A robot's wrist joint has a hollow shaft spinning at up to 3,600 rpm, and its cables need a lining that turns with the slow output instead. The same lining brings the output's angle to an encoder at the rear. Zero is the inner face of the output flange, with plus toward the rear.

- Flange: bore 15 mm, from -15.5 to 0; the tube is bonded in, and its front mouth lies at -32.5.
- Spinning shaft: bore 18 mm.
- A shaft seal for 16 mm spins with that shaft, from 37.5 to 40.5. It goes on from the rear.
- Code ring: bore 15, from 126.1 to 131.1; it must run true.
- Ball bearing: bore 15, from 135 to 139, where the tube ends.
- Cables: a row 10.4 mm wide, gripped in the front mouth.

There is no load but seal friction. We build 400 a year.

The cables ask for a 12 mm bore and the seal for 16 mm outside, so the wall is 2 mm. I turn it from 6061-T6 tube, 171.5 mm long. That leaves 1 mm all round inside the spinning shaft.

Both ends step down to the 15 mm bores. The front is 14.95 mm, with play for the adhesive, and its shoulder at zero sets the tube's depth in the flange. The rear is 14.98 mm, a closer fit, because the encoder reads any wobble of its ring. One seat carries both code ring and bearing, so they share a single cut. Nothing behind the seal's track is larger than 16 mm, so the seal can pass. But the rear shoulder is square, 0.51 mm high, and its edge would cut the lip on the way. A chamfer large enough for the lip would take the face that the code ring bears on. So I ask for an edge free of burrs, and the seal goes on over a fitting sleeve, 15 mm in the bore and 16.1 mm outside, which covers the rear seat up to the shoulder and is then pulled off. The seat is 12.9 mm long, and the sleeve's bore is blind and 13 mm deep, so that its nose can taper to 14 mm behind the tube's end and enter the slack lip. Inside the spinning shaft the sleeve has 0.95 mm all round. It is a tool for the assembly bench, also needed whenever the joint is put together again, and the program notes it beside the shoulder.

At 3,600 rpm the lip passes the tube at π x 0.016 x 60 = 3 m/s. It runs on bare aluminium, so wear of that track has to be tested.

The model, in CadQuery:

```python
"""Small cable tube. Plus z is toward the rear; the brief's zero, the flange's inner face, lies at z = -7.5."""

import cadquery as cq

SEAM = 1  # running gap at each nose
LEAD_IN = 0.5
BOND, CLOSE_BOND = 0.05, 0.02  # play of a bonded seat, and of one that must run true

band = 26  # length of the reducer case that shows as a ring
pilot_depth = 6
neck_m = 5
flange_web = 6  # output flange: under the neck screws' heads
race = (50, 80, 13)  # crossed roller bearing with a split outer ring: bore, outside, width
seal = (60, 72, 7)  # nose seal, in that nut: bore, outside, width
out_web = 3  # reducer output behind the inner ring
spline = (85, 10)  # circular spline: outside, width
cup = 22  # flexspline: its face to the circular spline's
cover = (90, 7, 5)  # gear cover: outside, thickness of its rim, height of its spigot
motor = (70, 18)  # frameless motor: diameter, stack
motor_coil = 5  # end windings
tube = (16, 12)  # cable tube: outside, bore, and how far it stands out of the output flange
tube_out = 7
tube_bearing = (15, 21)  # behind its code ring
brake = (56, 18)  # spring brake: diameter, length
code_width = 5

BEARING_WIDTH = 7
WAVE_SPRING = 1
BEARING_LIP = 3
MAGNET_OVERHANG = 2
COIL_GAP = 1.5
TUBE_BEARING_WIDTH, TUBE_BEARING_LIP = 4, 2
HEAT_PLATE_OVER_READER = 10
BOARD = 1.6
READER_GAP = 1.5  # code ring to the reading board

# Heights along the axis
reach_out = pilot_depth + band + SEAM  # output flange's face to the nose
flange = flange_web + neck_m
nut_start = flange + SEAM - reach_out
race_start = nut_start + seal[2]
race_middle, race_end = race_start + race[2] / 2, race_start + race[2]
cup_face = race_end + out_web
spline_start = cup_face + cup
spline_end = spline_start + spline[1]
rim_end = spline_end + cover[1]
cover_end = rim_end + cover[2]
stack_start = cover_end + COIL_GAP + motor_coil
stack_end = stack_start + motor[1]
magnet_end = stack_end + MAGNET_OVERHANG
bearing_z = magnet_end + 7
hub_z = bearing_z + BEARING_WIDTH
rear = hub_z + WAVE_SPRING + BEARING_LIP
motor_code = rear + brake[1] + 0.5
shaft_end = motor_code + code_width
reader = shaft_end + READER_GAP
output_code = reader + BOARD + READER_GAP
plate_z = reader + HEAT_PLATE_OVER_READER
tube_bearing_z = plate_z + TUBE_BEARING_LIP
tube_start, tube_end = -reach_out - tube_out, tube_bearing_z + TUBE_BEARING_WIDTH
tube_seat = tube_bearing[0]

# One seat at the rear carries both the code ring and the bearing; the tube seal passes its shoulder, on the small tube over a fitting sleeve.
outside, bore = tube
front_seat, rear_seat = tube_seat - BOND, tube_seat - CLOSE_BOND

# The small tube's square edge must be free of burrs. Its fitting sleeve is 16.1 outside, with a blind bore of 15, 13 deep, and a nose that tapers to 14
result = (
    cq.Workplane("XY", origin=(0, 0, tube_start))
    .circle(front_seat / 2)
    .extrude(race_middle - tube_start)
    .faces(">Z")
    .workplane()
    .circle(outside / 2)
    .extrude(output_code - race_middle)
    .faces(">Z")
    .workplane()
    .circle(rear_seat / 2)
    .extrude(tube_end - output_code)
    .faces("<Z or >Z")
    .edges()
    .chamfer(0.3)
    .faces(">Z")
    .workplane()
    .hole(bore)
    .faces("<Z or >Z")
    .edges(cq.selectors.RadiusNthSelector(0))
    .chamfer(LEAD_IN)
)
```
